The rotor mast of an 11 kg drone helicopter must not slide through its two ball bearings. A stop on the outer side of each bearing keeps it in place and turns with it.

- Mast: 14 mm across, hardened steel, with a 4.1 mm cross hole 8 mm from the bearing's outer face.
- Bearing: 14 x 26 x 7 mm. Only its inner ring, 17.8 mm across, may be touched.
- Axial load: 216 N, the craft's weight in a 2 g pull-up.
- Speed: 1,200 rpm.
- Room: 15 mm along the mast from the bearing's face.
- Must come off with a hex key for a gear change.
- Needed: 120 a year.

A set screw would hold by friction and mark the mast, so the load goes through the M4 cross screw. In double shear it sees only 12 MPa at 216 N.

The collar is turned from 6061-T6, 26 mm across and 14 mm high, with a 14.05 mm bore that slides over the mast. A nose 17.6 mm across and 2 mm high touches the inner ring alone; the full diameter would rub on the outer ring and the shield.

The screw's axis is 8 mm from the nose, to match the mast. Its head sits on a flat cut 12 mm from the mast's axis. The near wall has a close 4.1 mm hole, and the far wall is tapped. That gives 6 mm of thread, one and a half diameters, and saves a nut. The 25 mm screw ends flush with the outside. The seat is drilled on the mill after turning, and the thread is made in a jig.

The model, in CadQuery:

```python
"""Mast collar."""

import cadquery as cq

LEAD_IN = 0.3
PLAY = 0.05  # running and sliding fits, on the diameter
MAST_D = 14
COLLAR_H, COLLAR_BOLT = 14, 8
COLLAR_D = 26
CROSS_BOLT_SEAT = 12  # from the mast's axis to the head of a cross bolt


def cross_bolt_way(body, z, half):
    """A spot face, a close hole in the near wall and an M4 thread in the far one."""
    seat = cq.Workplane("XZ", origin=(0, CROSS_BOLT_SEAT, z)).circle(8 / 2).extrude(-5)
    close_hole = cq.Workplane("XZ", origin=(0, 0, z)).circle(4.1 / 2).extrude(-CROSS_BOLT_SEAT)
    thread = cq.Workplane("XZ", origin=(0, 0, z)).circle(4 / 2).extrude(half + 1)
    return body.cut(seat).cut(close_hole).cut(thread)


def make_mast_collar():
    """Its nose bears on the inner ring only."""
    r, bore = COLLAR_D / 2, (MAST_D + PLAY) / 2
    collar = (
        cq.Workplane("XY", origin=(0, 0, 2))
        .circle(r)
        .extrude(COLLAR_H - 2)
        .edges("%CIRCLE")
        .chamfer(0.5)
        .union(cq.Workplane("XY").circle(8.8).extrude(2))
        .cut(cq.Workplane("XY").circle(bore).extrude(COLLAR_H))
        .edges(cq.selectors.RadiusNthSelector(0))
        .chamfer(LEAD_IN)
    )
    return cross_bolt_way(collar, COLLAR_BOLT, r)


result = make_mast_collar()
```
